- Carries five motor drivers over openings in a vehicle's plywood deck.
- Datum: the first of two M8 nuts in a frame member under the deck, at (0, 0); the second is at (0, 130).
- Deck openings: x −150 to −23 and x 23 to 128, both from y −10 to 210. Solid deck lies between them.
- Room inside the surrounding frame: x −175 to 150, y −40 to 260.
- Each driver is 110 × 34 × 60 high and weighs up to 280 g. Its lugs are 3 thick, for M4 × 8 screws 124 apart. The motor plug is on one short end.
- Fourteen cables of 3 to 6 mm rise from under the deck beside the plugs; seven of them end there.
- Indoors, with the vehicle's vibration. The drivers give off heat.
- One is needed a year.

The tray is a flat 4 mm plate of 6061-T6, laser-cut to 307 × 255. Aluminium spreads the drivers' heat, and its underside is open to the air through the deck. The plate overlaps the openings by 14 or more all round, so it rests on the deck's edge.

The drivers stand side by side with their plugs toward +y, at x = −115, −70, 35, 75 and 115. The wide gap in the middle leaves the two M8 heads free, over solid deck. Every driver screw falls over an opening, because an M4 × 8 passes 1 mm through lug and plate. The holes are tapped in the plate, which gives nearly six threads and needs no loose nuts below.

A slot of 260 × 50 runs across in front of the plugs, 38 from their faces, so each cable comes up close to its driver. Its corners are rounded to 8. The bare cut edge would chafe the fourteen cables as the vehicle shakes, so a self-adhesive rubber edge trim, 0.61 m long, is bought and lines the slot before they are led through. It is L-shaped and 1.5 thick, and covers the slot's wall and a 4 mm border of the plate's top. A leg under the plate would lift the tray off the solid deck that the slot crosses between the openings. The trim leaves 257 × 47 clear for the cables.

The part in CadQuery (millimetres):

```python
"""Driver tray. The brief's datum, the first M8 nut, is at x = -220, y = -570 here; the plate's underside is at z = 0."""

import cadquery as cq

BOTH = (-1, 1)
WHEEL_X = 375
FORK_BOLT_X = 155
INNER_X = WHEEL_X - FORK_BOLT_X
TRAY_T = 4
LUG = 7
DRIVER_TRAY, DRIVER_SLOT = (-385, -78, -595, -340), (-355, -95, -415, -365)
DRIVER_TRAY_SCREWS = [(-INNER_X, y) for y in (-570, -440)]
DRIVER, DRIVER_Y, DRIVERS_X = (110, 34, 60), -510, (-335, -290, -185, -145, -105)
CLEAR = {3: 3.4, 4: 4.5, 5: 5.5, 6: 6.6, 8: 9}


def oblong(x0, x1, y0, y1, corner):
    return (
        cq.Workplane("XY")
        .center((x0 + x1) / 2, (y0 + y1) / 2)
        .rect(x1 - x0, y1 - y0)
        .extrude(TRAY_T)
        .edges("|Z")
        .fillet(corner)
    )


def lugs(x, y):
    return [(x, y + s * (DRIVER[0] / 2 + LUG)) for s in BOTH]


tray = oblong(*DRIVER_TRAY, 6)
tray = tray.cut(oblong(*DRIVER_SLOT, 8))  # for the cables; a bought L-shaped rubber trim lines its edge
tray = (
    tray.faces(">Z")
    .workplane(origin=(0, 0, 0))
    .pushPoints(DRIVER_TRAY_SCREWS)
    .hole(CLEAR[8])
)
tray = (
    tray.faces(">Z")
    .workplane(origin=(0, 0, 0))
    .pushPoints([at for x in DRIVERS_X for at in lugs(x, DRIVER_Y)])
    .hole(4)
)

result = tray
```
